A cabinet at the back of a field vehicle needs a door leaf. Tubes in front of it leave no room to swing, so it must lift out by hand.

Datum: doorway centre, outer wall face; seen from outside.
- Doorway: 756 × 337 mm in 2 mm sheet.
- Two 6 mm pegs point inward from the left edge, 110 mm above and below centre and 10 mm behind the face. They reach 9 mm into the doorway.
- Quarter-turn lock, 19 mm barrel with flats 16 mm apart, 327 mm right of centre at mid-height. A rest on the sill below it stands 2 mm high.
- A hollow seal, 19.6 mm high, stands on a floor 18 mm behind the face. It needs 3 to 4 mm of squeeze.
- A stiffening bar is welded inside, near the lock.
- Rain, dust. 20 a year.

To come out, the leaf is eased outward at the lock, then slid right off its pegs. A folded right edge would catch on the doorway, so that edge stays plain. The other three are folded in to a depth of 16 mm for stiffness. The upper and lower folds stop 10 mm short of the plain edge for the same reason. Only their rounded bends run on to it, 4.5 mm deep, so the leaf is eased out by 5 mm there before it slides.

The leaf is 750 × 331 mm, leaving 3 mm all round. In 2 mm 5052-H32 it weighs about 1.5 kg. Its flat inner face lies 16 mm from the seal's floor, which squeezes the seal by 3.6 mm.

The left fold has two 6.5 mm holes for the pegs, drilled in a jig so that they match the frame. They carry that side, and the lower fold can settle on the rest at the other. The lock's hole has two flats, which keep the barrel from turning. The sheet is laser-cut and bent on the brake. The two 10 mm notches in the folds are cut after bending, because the lip that they leave is too short for the die to hold.

CAD program (CadQuery, mm):

```python
"""Rear door, seen from outside: x runs right from the doorway's centre, y up from the ground, z outward from the wall's outer face. The doorway's centre lies at y = 1397.5."""

import cadquery as cq

SKIN = 2
LOCK_IN = 48
LOCK_BARREL = 19
LOCK_FLATS = 16
DOOR_RETURN = 16
RETURN_NOTCH = 10
PEG_HOLE = 6.5
PEG_PITCH = 220
PEG_DEEP = 10
END_DOOR = (750, 1232, 1563)  # width, bottom, top

BEND = 2 * SKIN  # outer radius of the folds
GAP = 0.2  # between neighbouring flanges at a corner

width, low, high = END_DOOR
left, right = -width / 2, width / 2
middle = (low + high) / 2
flange_height = DOOR_RETURN - BEND

# The skin with its lower and upper edges folded in; the right one stays plain
door = (
    cq.Workplane("YZ", origin=(left + BEND, 0, 0))
    .moveTo(low, -DOOR_RETURN)
    .lineTo(low, -BEND)
    .tangentArcPoint((BEND, BEND))
    .lineTo(high - BEND, 0)
    .tangentArcPoint((BEND, -BEND))
    .lineTo(high, -DOOR_RETURN)
    .lineTo(high - SKIN, -DOOR_RETURN)
    .lineTo(high - SKIN, -BEND)
    .tangentArcPoint((SKIN - BEND, BEND - SKIN))
    .lineTo(low + BEND, -SKIN)
    .tangentArcPoint((SKIN - BEND, SKIN - BEND))
    .lineTo(low + SKIN, -DOOR_RETURN)
    .close()
    .extrude(width - BEND)
)

# The left edge, folded in
left_fold = (
    cq.Workplane("XZ", origin=(0, high - BEND, 0))
    .moveTo(left, -DOOR_RETURN)
    .lineTo(left, -BEND)
    .tangentArcPoint((BEND, BEND))
    .lineTo(0, 0)
    .lineTo(0, -SKIN)
    .lineTo(left + BEND, -SKIN)
    .tangentArcPoint((SKIN - BEND, SKIN - BEND))
    .lineTo(left + SKIN, -DOOR_RETURN)
    .close()
    .extrude(high - low - 2 * BEND)
)
door = door.union(left_fold)

# Below the folds, the flanges run on towards the corners
left_flange = cq.Workplane("XY", origin=(left, low + SKIN + GAP, -DOOR_RETURN)).box(
    SKIN, high - low - 2 * (SKIN + GAP), flange_height, centered=False
)
door = door.union(left_flange)
for y in (low, high - SKIN):
    flange = cq.Workplane("XY", origin=(left + SKIN + GAP, y, -DOOR_RETURN)).box(
        width - SKIN - GAP, SKIN, flange_height, centered=False
    )
    door = door.union(flange)

# Notches in the flanges at the plain edge
notch = cq.Workplane("XY", origin=(right - RETURN_NOTCH, low, -DOOR_RETURN)).box(
    RETURN_NOTCH, high - low, DOOR_RETURN - 2 * SKIN - 0.5, centered=False
)
door = door.cut(notch)

# 19 with two flats, which keep the lock from turning
lock_plane = cq.Workplane("XY", origin=(right - LOCK_IN, middle, -SKIN - 1))
lock_hole = (
    lock_plane.circle(LOCK_BARREL / 2 + 0.2)
    .extrude(SKIN + 2)
    .intersect(
        cq.Workplane("XY", origin=(right - LOCK_IN, middle, -SKIN - 1))
        .rect(2 * LOCK_BARREL, LOCK_FLATS + 0.4)
        .extrude(SKIN + 2)
    )
)
door = door.cut(lock_hole)

# Peg holes in the left flange
pegs = (
    cq.Workplane("YZ", origin=(left, middle, -PEG_DEEP))
    .rarray(PEG_PITCH, 1, 2, 1)
    .circle(PEG_HOLE / 2)
    .extrude(SKIN)
)
door = door.cut(pegs)

result = door
```
